- Spring-loaded gate across a lifting hook's mouth: a sling pushes it open going in and must not push it open coming out.
- Pivot: a 3 mm rivet with 16 mm between its heads, through a lug on the hook. This is the datum.
- Stop: the inside of the hook's tip, 32 mm above the pivot and 3.5 mm towards the outside.
- Opens 56° inward.
- Spring: two coils of 9.1 mm outside diameter on the rivet, 13.5 mm wide over both; their free legs push the gate shut and must not slip off sideways.
- A slack sling may press outward on the middle with 100 N.
- Rain and dirt.
- 6,000 a year, two to each hoist.

Between rivet and hook tip the latch is a beam 32 mm long. With 100 N in the middle it bends by 0.8 N m. A flat strip of 0.91 mm sheet, 15.5 wide, would see about 370 MPa and take a set in S355. Folding its sides up by 4.5 mm makes a channel, and the stress drops to about 90 MPa.

The channel also solves the spring. It is 13.7 mm wide inside, so the coils fit between its cheeks and the free legs lie in its corners, where they cannot wander.

At the pivot the cheeks widen into round ears of 6 mm radius with 3.2 mm holes, free on the rivet. The 15.5 mm outside width leaves 0.5 mm of play between the heads. The back runs 31.5 mm up from the pivot, so its end lands on the hook's tip.

At 6,000 a year it is blanked and pierced in one die, folded with an inside radius of one thickness, and zinc plated.

The model, in CadQuery:

```python
"""Latch."""

import math

import cadquery as cq

RIVET_HOLE = 3.2
LATCH_T = 0.91
LATCH_W = 15.5
LATCH_L = 31.5
LATCH_EAR = 6
LATCH_SIDE = 4.5
LATCH_HEEL = 3


def latch_side():
    flat, edge = 2 * LATCH_T - LATCH_EAR, LATCH_SIDE - LATCH_EAR
    # The 1.5 fillet between ear and edge is centred right above the rivet hole
    return (
        cq.Workplane("XZ")
        .moveTo(back, -LATCH_HEEL)
        .lineTo(flat, -LATCH_HEEL)
        .lineTo(flat, -math.sqrt(LATCH_EAR**2 - flat**2))
        .threePointArc((LATCH_EAR, 0), (0, LATCH_EAR))
        .tangentArcPoint((edge, LATCH_EAR + 1.5), relative=False)
        .lineTo(edge, LATCH_L - 1.5)
        .tangentArcPoint((edge - 1.5, LATCH_L), relative=False)
        .lineTo(back, LATCH_L)
        .close()
        .extrude(LATCH_W, both=True)
    )


back = -LATCH_EAR
base = cq.Workplane("XY", origin=(back + 10, 0, -LATCH_EAR))
inside = (
    base.rect(20 - 2 * LATCH_T, LATCH_W - 2 * LATCH_T)
    .extrude(LATCH_EAR + LATCH_L)
    .edges("|Z")
    .fillet(LATCH_T)
)
rivet_hole = cq.Workplane("XZ").circle(RIVET_HOLE / 2).extrude(LATCH_W, both=True)

latch = (
    cq.Workplane("XY", origin=(back + 10, 0, -LATCH_EAR))
    .rect(20, LATCH_W)
    .extrude(LATCH_EAR + LATCH_L)
    .edges("|Z")
    .fillet(2 * LATCH_T)
    .cut(inside)
    .intersect(latch_side())
    .cut(rivet_hole)
)

result = latch
```
